- One of the later-mating contacts in a disk drive's SAS plug; eleven per drive, 11,000,000 a year.
- Distances from the plug's mating face; heights from the circuit board's face.
- The blade lies flush in the upper face of a plastic tongue, at −0.585 mm. The tongue is 4.9 mm long and supports it fully.
- The early contacts begin at 0.4 mm; this one must mate clearly after them.
- Plastic is moulded round the middle, back to 7.2 mm. Behind that it is soldered flat to the board, whose edge is at 7.7 mm.
- Pitch 1.27 mm, but one of the eleven has a contact of the second port beside it, 0.775 mm away between centres. That contact is 0.44 mm wide, lies in the tongue's lower face and is soldered in the same row. Up to 1.5 A.
- Wiped by a sprung mating contact at each plugging.

The tongue backs the blade and the mating side brings the spring, so this contact needs no springiness. Brass C260 will do, stamped from 0.2 mm strip, bent and gold plated.

It starts at 0.9 mm, half a millimetre behind the early ones. The blade is 0.84 mm wide, which gives the mating contact a broad target and leaves 0.43 mm to its neighbour. Toward the tail it narrows to 0.6 mm, so 0.67 mm stays free between solder joints, and 0.255 mm beside the second port's contact.

It narrows between 6.5 and 6.9 mm, inside the moulding, so that all of the open tail is 0.6 mm wide. A tail of 0.84 mm would pass just 0.135 mm from the second port's contact, and both are bare from 7.2 mm and over the board from 7.7 mm, where solder can bridge them. Just ahead of the narrowing the two do come that close, but there the plastic keeps solder out.

Inside the moulding a 45° step lifts it 0.785 mm from the tongue to the board, with inner bend radii of 0.6 mm, three times the thickness. The tail runs on to 11.2 mm, 4 mm of it clear of the plastic and 3.5 mm of that over the board for solder. End to end it has about 4.5 mΩ, so 1.5 A makes only 10 mW.

CAD program (CadQuery, mm):

```python
"""Short contact."""

from math import radians, tan
import cadquery as cq

HEIGHT = 25.8
BOARD_Z = 22.5
BOARD_T = 1.0
BOARD_TOP = BOARD_Z + BOARD_T
TONGUE_Z = HEIGHT - 3.5 - BOARD_TOP
TONGUE_T = 1.23
CONTACT_T = 0.2
CONTACT_R = 0.6
CONTACT_END = 11.2
TIP_SHORT = 0.9
JOG_X = 5.4
JOG_ANGLE = 45


def both_sides(half):
    """A whole outline from its +y half."""
    return [*half, *[(x, -y) for x, y in reversed(half)]]


def bent_strip(line, thickness, radius, plan):
    """A strip along a middle line with one jog up, cut to the plan."""
    h = thickness / 2
    d = h * tan(radians(JOG_ANGLE / 2))
    start, low, high, end = line

    upper = [(start[0], start[1] + h), (low[0] - d, low[1] + h), (high[0] - d, high[1] + h), (end[0], end[1] + h)]
    lower = [(start[0], start[1] - h), (low[0] + d, low[1] - h), (high[0] + d, high[1] - h), (end[0], end[1] - h)]

    def bend(point):
        return cq.selectors.NearestToPointSelector((point[0], 0, point[1]))

    strip = (
        cq.Workplane("XZ")
        .polyline([*upper, *reversed(lower)])
        .close()
        .extrude(5, both=True)
        .edges(bend(upper[1]) + bend(lower[2]))
        .fillet(radius)
        .edges(bend(lower[1]) + bend(upper[2]))
        .fillet(radius + thickness)
    )
    return strip.intersect(cq.Workplane("XY").polyline(plan).close().extrude(5, both=True))


tip = TIP_SHORT

# Middle line and plan of the contact: a blade in the tongue, a step inside the bar, a tail on the board (z = 0).
blade = TONGUE_Z + (TONGUE_T - CONTACT_T) / 2
tail = CONTACT_T / 2
line = [
    (tip, blade),
    (JOG_X, blade),
    (JOG_X + (tail - blade) / tan(radians(JOG_ANGLE)), tail),
    (CONTACT_END, tail),
]
# It narrows inside the moulding, to keep the bare tail clear of the second port's contact.
plan = both_sides([(tip, 0.42), (6.5, 0.42), (6.9, 0.3), (CONTACT_END, 0.3)])

result = bent_strip(line, CONTACT_T, CONTACT_R, plan)
```
